A fitter must be able to reach the control board of our plate stacker from its far side. Please design the panel that closes that side, 400 a year.

Datum: midpoint between the two stacks on the deck's top face, mm, x rearward, y towards the panel, z up.

The housing's floor has its upper face at z -111.5 and lies between end walls at x -138.5 and 157.5. M3 screws come up through it at x -100, 10 and 120, y 73. Behind x 159 the housing's underside steps up to z -50 and runs on to x 183. All its edges end at y 79.6. Legs 12 mm thick stand on the floor at x -120 and 143, y 60.

Above the deck stands a rail, x ±116, up to z 46, with its outer face at y 80. A lock slide runs at y 81.5, pressed inwards with 16 N, on 4 mm screws at x -52.5 and 74.5, z 31. Two M4 threads in the rail, at x -107 and -85, z 17, are for a scanner. Beyond x ±116 stand walls and covers, from z 0 up and out to y 85.5.

The power switch, 15 wide and 21 high, faces out at x 170.5, z -27.5. The outside is wiped with 70% ethanol.

The gap between rail and lock slide is 1.5 mm, so the panel is 1.5 mm 5052 sheet, laser-cut, folded once and powder-coated. The coat, some 0.08 mm a face, brings it to about 1.66 mm; the slide is only sprung against it, so it gives way by the 0.16 mm and presses a little harder.

The fold makes a 15 mm flange that lies on the housing's floor. Three clinched M3 nuts in it take the screws from below, so the outer face has no screw heads of its own. The flange ends 2.5 mm short of both end walls, which keeps it off the round inside of their bends.

The top needs no screws. A tongue reaches up to z = 46 between the rail and the lock slide, and the slide's 16 N presses it against the rail. Holes of 6 mm leave 1 mm round the lock's screws and the scanner's. The price is that the slide, and the scanner if there is one, must come off before the panel does.

The outline follows the housing's step at the rear. The switch gets a 17 x 25 mm window, 1 mm clear at its sides and 2 mm above and below.

CAD program (CadQuery, mm):

```python
"""Service panel."""

import cadquery as cq

DECK_Z = 120
FOOT_H, SHEET, HOUSING_Y, HOUSING_FRONT, HOUSING_STEP, HOUSING_REAR, STEP_Z = 7, 1.5, 81.5, -140, 159, 183, -50
FLOOR_Z, HOUSING_TOP, SERVICE_SCREWS = FOOT_H - DECK_Z, -0.5, [(x, 73) for x in (-100, 10, 120)]
BAY = 116
SIDE_H = 46
SCANNER_HOLES = [(-107, 17), (-85, 17)]
LOCK_Z = 31
LOCK_TRAVEL = 12
LOCK_SPAN = 127
STUD_X = 5
LOCK_X = STUD_X + LOCK_TRAVEL
LOCK_SCREWS = [LOCK_X - LOCK_TRAVEL / 2 + s * LOCK_SPAN / 2 for s in (-1, 1)]
PANEL_X = 170.5
PANEL_Z = STEP_Z + 2.5
SWITCH_Z = 20


def housing_side(low):
    mid_y = HOUSING_Y - SHEET / 2
    return (
        cq.Workplane("XZ", origin=(0, HOUSING_Y, 0))
        .polyline([
            (HOUSING_FRONT, low), (HOUSING_STEP, low), (HOUSING_STEP, STEP_Z), (HOUSING_REAR, STEP_Z),
            (HOUSING_REAR, HOUSING_TOP), (BAY - 0.5, HOUSING_TOP), (BAY - 0.5, SIDE_H),
            (0.5 - BAY, SIDE_H), (0.5 - BAY, HOUSING_TOP), (HOUSING_FRONT, HOUSING_TOP),
        ])
        .close()
        .pushPoints(SCANNER_HOLES + [(x, LOCK_Z) for x in LOCK_SCREWS])
        .circle(3)
        .extrude(SHEET)
        .edges("|Y").edges(">Z").fillet(1)
        .edges(cq.selectors.NearestToPointSelector((HOUSING_STEP, mid_y, STEP_Z))).fillet(SHEET)
        .edges(cq.selectors.NearestToPointSelector((HOUSING_REAR, mid_y, STEP_Z))).fillet(3)
    )


low = FLOOR_Z + 3 * SHEET

switch = (
    cq.Workplane("XZ", origin=(PANEL_X, HOUSING_Y, PANEL_Z + SWITCH_Z))
    .rect(17, 25)
    .extrude(SHEET)
    .edges("|Y").fillet(2)
)

# The section of a sheet, bent at a radius of one thickness
flange = (
    cq.Workplane("YZ", origin=(HOUSING_FRONT + 4, 0, 0))
    .polyline([
        (HOUSING_Y - 15, FLOOR_Z + SHEET), (HOUSING_Y, FLOOR_Z + SHEET), (HOUSING_Y, low + 2),
        (HOUSING_Y - SHEET, low + 2), (HOUSING_Y - SHEET, FLOOR_Z + 2 * SHEET), (HOUSING_Y - 15, FLOOR_Z + 2 * SHEET),
    ])
    .close()
    .extrude(HOUSING_STEP - HOUSING_FRONT - 8)
    .edges(cq.selectors.NearestToPointSelector(
        ((HOUSING_FRONT + HOUSING_STEP) / 2, HOUSING_Y - SHEET, FLOOR_Z + 2 * SHEET)))
    .fillet(SHEET)
    .edges("|X and >Y and <Z").fillet(2 * SHEET)
)

screws = (
    cq.Workplane("XY", origin=(0, 0, FLOOR_Z + SHEET))
    .pushPoints(SERVICE_SCREWS)
    .circle(4.2 / 2)
    .extrude(SHEET)
)

result = housing_side(low + 1).cut(switch).union(flange).cut(screws)
```
